This housing closes the rear of an 86 mm square servo motor, carries the rear bearing and a holding brake of 3.15 N·m, and is wanted 3,000 times a year. From its rear face forward, the stator frame with its 80.3 mm register meets it at 66 mm; a 47 × 9 mm bearing lies at 37.5 to 46.5 mm with a 1.5 mm wave washer behind it; the 73 mm brake bears at 33 mm on three M3 on a 65 mm circle at 30°, 150° and 270°; and the encoder base enters the rear with a 77 mm spigot 2.8 mm long. Four M5 tie bolts run through at 25 and 37.8 mm from the centre lines, their heads under the encoder base; its two M3 screws, and two from the encoder cover that pass through it, sit at the mirrored points, and two lead plugs, up to 12 mm wide, go in through the top at 53.5 and 60.8 mm. A 3 mm dowel in the front face, 39.8 mm beside and 18 mm above the axis, sets the housing to the stator frame. At 51 mm, two M3 on a 66.6 mm circle at 75° and 105° hold the brake plug's socket, and an M4 on the 65 mm circle at 330° holds the earth terminal. The brake's leads come through the web in a 6 mm bush, 30.5 mm above the axis, and a cable outlet is screwed to the top with two M3 at 61 mm, 12.4 mm to each side.

Thick corners for the tie bolts set the process. They would be porous in a pressure casting, so the housing is gravity die cast in A356 with a riser on each corner and 0.5° of draft outside.

A web splits it into winding room and brake room. It is 4 mm thick between 8 mm ribs, which give depth to the tapped holes. The spigot, 80.25 mm across, and the bearing seat are turned in one chucking, so the bearing follows the stator's centre. The brake's seat is only 3 mm long; behind it the room opens to 75 mm, and the brake slides in freely.

The bolt heads sink 5.5 mm into corner windows, below the rear face. One 12.4 × 13.6 mm opening in the top wall serves both plugs. An O-ring recess lies at the rear register's mouth.

The model, in CadQuery:

```python
"""Brake housing. Z runs forward from its rear face, and Y is up.

The X_ stations and the outlet's are counted along the motor from its mounting face; the housing's rear face is at X_BASE.
"""

import cadquery as cq
from math import copysign, cos, radians, sin, sqrt, tan

X_HOUSING = -124
X_BASE = -190
SLIP = 0.05
EDGE, LEAD_IN = 0.3, 0.5
GRAVITY_STOCK = 1.05
SPOT_FACE = 0.5
DRAFT = 0.5
CORE_DRAFT = 2
CAST_R = 0.8
PITCH = {3: 0.5, 4: 0.7}
CLEAR, HEAD_SEAT = {5: 5.5}, {5: 9}
BODY, NOTCH, LOBE_R, NOTCH_R = 86, 30, 4, 4.5
LOBE = (25, 37.8)
BOLT_LOBES = [(LOBE[0], LOBE[1]), (LOBE[1], -LOBE[0]), (-LOBE[0], -LOBE[1]), (-LOBE[1], LOBE[0])]
COVER_LOBES = [(-LOBE[0], LOBE[1]), (LOBE[0], -LOBE[1])]
BASE_LOBES = [(LOBE[1], LOBE[0]), (-LOBE[1], -LOBE[0])]
DOWEL_D = 3
DOWEL_L = 10
DOWEL_AT = (-39.8, 18)
WINDOW_L = 5.5
WINDOW_W = 9.4
SPIGOT_L = 2.8
STATOR_D = 80
HOUSING_REGISTER = 80.3
REAR_REGISTER = 77
GLAND_W = 1.3
GLAND_DEPTH = 0.8
REAR_BEARING, X_REAR_BEARING = (30, 47, 9), -152.5
WAVE_GAP = 1.5
NECK_D = 105.5
BEYOND = NECK_D + 4  # a diameter clear of the whole casting
BRAKE_D = 73
BRAKE_PCD = 65
X_WEB = -157
WEB_T = 4
MOUNT_ANGLES = range(30, 360, 120)
EARTH_ANGLE = 330
LEAD_ANGLE = 90
LEAD_HOLE = 6
LEAD_R = 30.5
HOUSING_L = X_HOUSING - X_BASE
X_BEARING_BOSS = -139
EAR_ANGLES = (75, 105)
EAR_PCD = 66.6
X_WINDOW, POWER_WINDOW, WINDOW_R, WINDOW_FLOOR = -132.6, (12.4, 13.6), 2, 36.3  # along, across
POWER_STATION, POWER_SCREW = -129, 12.4  # the cable outlet, measured from the middle between its two screws


def slope(length, degrees):
    """What a diameter changes by over a drafted length."""
    return 2 * length * tan(radians(degrees))


def polar(r, degrees):
    return r * cos(radians(degrees)), r * sin(radians(degrees))


def circle_of(pcd, angles):
    return [polar(pcd / 2, a) for a in angles]


def chamfered(rows):
    """The corners of a closed profile as (radius, z), with its chamfers cut."""
    corners = []
    for before, row, after in zip(rows[-1:] + rows[:-1], rows, rows[1:] + rows[:1]):
        here = cq.Vector(row[0] / 2, row[1])
        if row[2:]:
            cut = [here + (cq.Vector(n[0] / 2, n[1]) - here).normalized() * row[2] for n in (before, after)]
        else:
            cut = [here]
        corners += [(p.x, p.y) for p in cut]
    return corners


def revolved(rows):
    """A round body from the (diameter, z) rows of its half section."""
    return cq.Workplane("XZ").polyline(chamfered(rows)).close().revolve(360, (0, 0, 0), (0, 1, 0))


def bores(rows, places):
    """Round holes of any profile, sunk along -Z at each location."""
    tool = revolved([(0, rows[0][1]), *rows, *([(0, rows[-1][1])] if rows[-1][0] else [])]).val()
    return cq.Workplane("XY").newObject([tool.moved(place) for place in places])


def drilled(d, depth):
    return [(d + 2 * EDGE, 1), (d + 2 * EDGE, 0), (d, -EDGE), (d, -depth), (0, -depth - 0.18 * d)]


def tapped(d, depth):
    core, floor = d - PITCH[d], depth + 2 * PITCH[d]
    return [(d, 1), (d, -depth), (core, -depth), (core, -floor), (0, -floor - 0.18 * core)]


def facing(z, points, way=1):
    """Places for holes on a face square to the axis that looks forward (1) or to the rear (-1)."""
    return [cq.Location((x, y, z), (0 if way > 0 else 180, 0, 0)) for x, y in points]


def on_top(level, points):
    """Places on the top face, given as (across, along)."""
    return [cq.Location((x, level, z), (-90, 0, 0)) for x, z in points]


def body_section(width, z):
    """The square with its four notched corners; a narrower one is the same outline, set in."""
    inset = (BODY - width) / 2
    w, n = width / 2, NOTCH - inset
    points = [(w, -n), (w, n), (n, n), (n, w), (-n, w), (-n, n),
              (-w, n), (-w, -n), (-n, -n), (-n, -w), (n, -w), (n, -n)]
    section = cq.Face.makeFromWires(cq.Wire.makePolygon([cq.Vector(x, y, z) for x, y in points], close=True))
    section = section.fillet2D(NOTCH_R + inset, [v for v in section.Vertices() if abs(abs(v.X) - abs(v.Y)) < 1])
    section = section.fillet2D(LOBE_R - inset, [v for v in section.Vertices() if max(abs(v.X), abs(v.Y)) > w - 1])
    return section.outerWire()


def sector(radii, angles, rib, corner, z):
    """The outline between two radii and two radial ribs."""
    def beside(r, angle, shift):
        x, y = polar(sqrt(r**2 - shift**2), angle)
        dx, dy = polar(shift, angle + 90)
        return x + dx, y + dy

    inner, outer = radii
    middle = sum(angles) / 2
    start = beside(inner, angles[0], rib / 2)
    outline = (
        cq.Workplane("XY", origin=(0, 0, z))
        .moveTo(*start)
        .lineTo(*beside(outer, angles[0], rib / 2))
        .threePointArc(polar(outer, middle), beside(outer, angles[1], -rib / 2))
        .lineTo(*beside(inner, angles[1], -rib / 2))
        .threePointArc(polar(inner, middle), start)
        .close()
        .val()
    )
    section = cq.Face.makeFromWires(outline)
    return section.fillet2D(corner, section.Vertices()).outerWire()


def pocket(radii, angles, rib, corner, z, depth, draft):
    """A cast pocket between two ribs, with draft and a radius round its floor."""
    inset = slope(depth, draft) / 2
    mouth = sector(radii, angles, rib, corner, z)
    floor = sector((radii[0] + inset, radii[1] - inset), angles, rib + 2 * inset, corner - inset, z - depth)
    return cq.Workplane(obj=cq.Solid.makeLoft([mouth, floor], True)).faces("<Z").edges().fillet(CAST_R)


def corner_window(lobe, z, height):
    """The opening that frees a screw's head in a lobe."""
    x, y = (p + copysign(WINDOW_W / 2, p) for p in lobe)
    outline = cq.Sketch().rect(2 * WINDOW_W, 2 * WINDOW_W).vertices().fillet(WINDOW_W / 2)
    return cq.Workplane("XY", origin=(x, y, z)).placeSketch(outline).extrude(height, taper=CORE_DRAFT)


def gland(register, z, way):
    """Rows of a register's mouth with its O-ring recess; way points out of the piece."""
    outside, floor = register + 2 * GLAND_W, z - way * GLAND_DEPTH
    return [(outside, z), (outside, floor), (register, floor, EDGE)]


Z_WEB, Z_BOSS, Z_WASHER = X_WEB - X_BASE, X_BEARING_BOSS - X_BASE, X_REAR_BEARING - WAVE_GAP - X_BASE
WEB_HOLE, CORE_PILOT, BRAKE_ROOM = 41, 3, 75
HOUSING_FRONT = [(WEB_HOLE - 4, Z_WASHER), (REAR_BEARING[1], Z_WASHER), (REAR_BEARING[1], Z_BOSS - LEAD_IN),
                 (REAR_BEARING[1] + 4 * LEAD_IN, Z_BOSS + LEAD_IN), (BRAKE_D, HOUSING_L + SPIGOT_L),
                 (HOUSING_REGISTER - SLIP, HOUSING_L + SPIGOT_L, EDGE), (HOUSING_REGISTER - SLIP, HOUSING_L), (BEYOND, HOUSING_L)]
HOUSING_REAR = [(BEYOND, 0), *gland(REAR_REGISTER, 0, -1), (REAR_REGISTER, SPIGOT_L + 0.3), (BRAKE_ROOM, SPIGOT_L + 0.3),
                (BRAKE_ROOM, Z_WEB - CORE_PILOT - 1), (BRAKE_D, Z_WEB - CORE_PILOT), (BRAKE_D, Z_WEB), (WEB_HOLE - 4, Z_WEB)]
CORE_SCREWS, EARTH_SCREW, LEAD_WAY = circle_of(BRAKE_PCD, MOUNT_ANGLES), polar(BRAKE_PCD / 2, EARTH_ANGLE), polar(LEAD_R, LEAD_ANGLE)
EAR_SCREWS = circle_of(EAR_PCD, EAR_ANGLES)
OUTLET_TAP, CORE_TAP, EARTH_TAP, LOBE_TAP, EAR_TAP = 10, 7, 8, 8.5, 7.5


def cast_brake_housing():
    stock = GRAVITY_STOCK
    top, nose, boss, web = HOUSING_L + stock, HOUSING_L + SPIGOT_L + stock, Z_BOSS, Z_WEB + WEB_T
    front, seat, rear = STATOR_D - 3.6, REAR_BEARING[1] - 2 * stock, BRAKE_ROOM - 2 * stock
    sections = [body_section(BODY, top), body_section(BODY - slope(top + stock, DRAFT), -stock)]
    housing = cq.Workplane(obj=cq.Solid.makeLoft(sections, True))
    housing = housing.union(revolved([(0, top), (HOUSING_REGISTER + 2 * stock + 0.2, top),
                                      (HOUSING_REGISTER + 2 * stock, nose), (0, nose)]))
    # Winding room, web with the rear bearing's seat, and brake room
    housing = housing.cut(revolved([
        (0, nose), (front, nose), (front - slope(nose - boss, CORE_DRAFT), boss), (seat, boss),
        (seat - slope(boss - Z_WASHER, CORE_DRAFT), Z_WASHER + stock), (WEB_HOLE, Z_WASHER + stock), (WEB_HOLE + 0.4, Z_WEB - stock),
        (rear - slope(Z_WEB, CORE_DRAFT), Z_WEB - stock), (rear, -stock), (0, -stock)]))
    ribs = sorted([*MOUNT_ANGLES, *EAR_ANGLES, EARTH_ANGLE, MOUNT_ANGLES[0] + 360])
    for span in zip(ribs, ribs[1:]):
        housing = housing.cut(pocket((REAR_BEARING[1] / 2 + 4, front / 2 - 1.2), span, 8, 2, boss, boss - web, CORE_DRAFT))
    for lobe in BOLT_LOBES:
        housing = housing.cut(corner_window(lobe, -stock, WINDOW_L - SPOT_FACE + stock))
    return housing


def outlet_screws(station, screw):
    return [(side * screw, station - X_BASE) for side in (-1, 1)]


def plug_window(station, size):
    """The opening in a top wall through which plugs go in."""
    along, across = size
    outline = cq.Sketch().rect(across, along).vertices().fillet(WINDOW_R)
    return cq.Workplane("XZ", origin=(0, WINDOW_FLOOR, station)).placeSketch(outline).extrude(-BODY / 2)


housing = cast_brake_housing().intersect(revolved(HOUSING_FRONT + HOUSING_REAR))
housing = housing.cut(bores([(HEAD_SEAT[5], 1), (HEAD_SEAT[5], -WINDOW_L), (CLEAR[5], -WINDOW_L), (CLEAR[5], -HOUSING_L - 1)],
                            facing(0, BOLT_LOBES, -1)))
housing = housing.cut(bores(drilled(DOWEL_D, DOWEL_L / 2 + 1), facing(HOUSING_L, [DOWEL_AT])))
for holes, d, depth in (([EARTH_SCREW], 4, EARTH_TAP), (EAR_SCREWS, 3, EAR_TAP)):
    housing = housing.cut(bores(tapped(d, depth), facing(Z_BOSS, holes)))
housing = housing.cut(bores([(LEAD_HOLE + 0.2, 1), (LEAD_HOLE + 0.2, -WEB_T - 1)], facing(Z_WEB, [LEAD_WAY], -1)))
for z, holes, depth in ((Z_WEB, CORE_SCREWS, CORE_TAP), (0, BASE_LOBES + COVER_LOBES, LOBE_TAP)):
    housing = housing.cut(bores(tapped(3, depth), facing(z, holes, -1)))
housing = housing.cut(bores([(3, 1), (3, -OUTLET_TAP)], on_top(BODY / 2, outlet_screws(POWER_STATION, POWER_SCREW))))
housing = housing.cut(plug_window(X_WINDOW - X_BASE, POWER_WINDOW))

result = housing
```
